Rain must not pass the joint between the two halves of an outdoor electrical box (IP54). The seal lies in the back half and is pressed when the front is screwed on.

- Path: 4.5 mm inside a closed outline. The outline's sides are arcs through (±122.5, 0) and (±115, ±165), its ends arcs through (0, ±178.5), and its corners have radius 16.
- Groove: 4.2 mm wide at the floor, 5 mm deep.
- The front's tongue, 2.6 mm wide, stops hard 2.7 mm above the groove's floor.
- Six screws, about 160 mm apart, hold 3 mm plastic walls that bow easily: at most 150 N a screw from the seal.
- Opened for service over many years, in frost and sun.
- 20,000 a year.

The walls between the screws decide this part: the seal has to be soft before anything else. I take silicone of 30 Shore A, which also stays elastic in frost.

A round cord of 3.5 mm pressed to 2.7 mm is squeezed by 23%. At a modulus near 1 MPa that takes about 0.5 N/mm. Over 1.08 m of path this is 540 N, or 90 N a screw.

Rubber doesn't shrink in volume, so it needs room to spread. The cord's 9.6 mm² lies in 4.2 × 2.7 = 11.3 mm², about 85% full.

It is compression moulded as an endless ring to the outline's own shape. There is no butt joint to leak, and it lies in the corners without being stretched.

CAD program (CadQuery, mm):

```python
"""Rim gasket."""

import cadquery as cq

WIDTH = 245
HEIGHT = 357
CORNER, CORNER_R = (115, 165), 16  # where the outline's four arcs meet
SIDE_R, END_R = ((half ** 2 / bow + bow) / 2 for half, bow in ((CORNER[1], WIDTH / 2 - CORNER[0]), (CORNER[0], HEIGHT / 2 - CORNER[1])))
GROOVE = (2.4, 6.6)
CORD = 3.5


def outline(inset):
    """The box's outline: four arcs with round corners."""
    sketch = cq.Sketch().rect(2 * WIDTH, 2 * HEIGHT)
    for s in (1, -1):
        for (x, y), r in (((s * (SIDE_R - WIDTH / 2), 0), SIDE_R), ((0, s * (END_R - HEIGHT / 2)), END_R)):
            centre = cq.Location((x, y, 0), (0, 0, 1), 45)
            sketch = sketch.push([centre]).circle(r - inset, mode="i").reset()
    return sketch.vertices().fillet(CORNER_R - inset).reset()


path = outline(sum(GROOVE) / 2).wires().val()
result = (
    cq.Workplane(cq.Plane(origin=path.startPoint(), normal=path.tangentAt(0)))
    .circle(CORD / 2)
    .sweep(path)
)
```
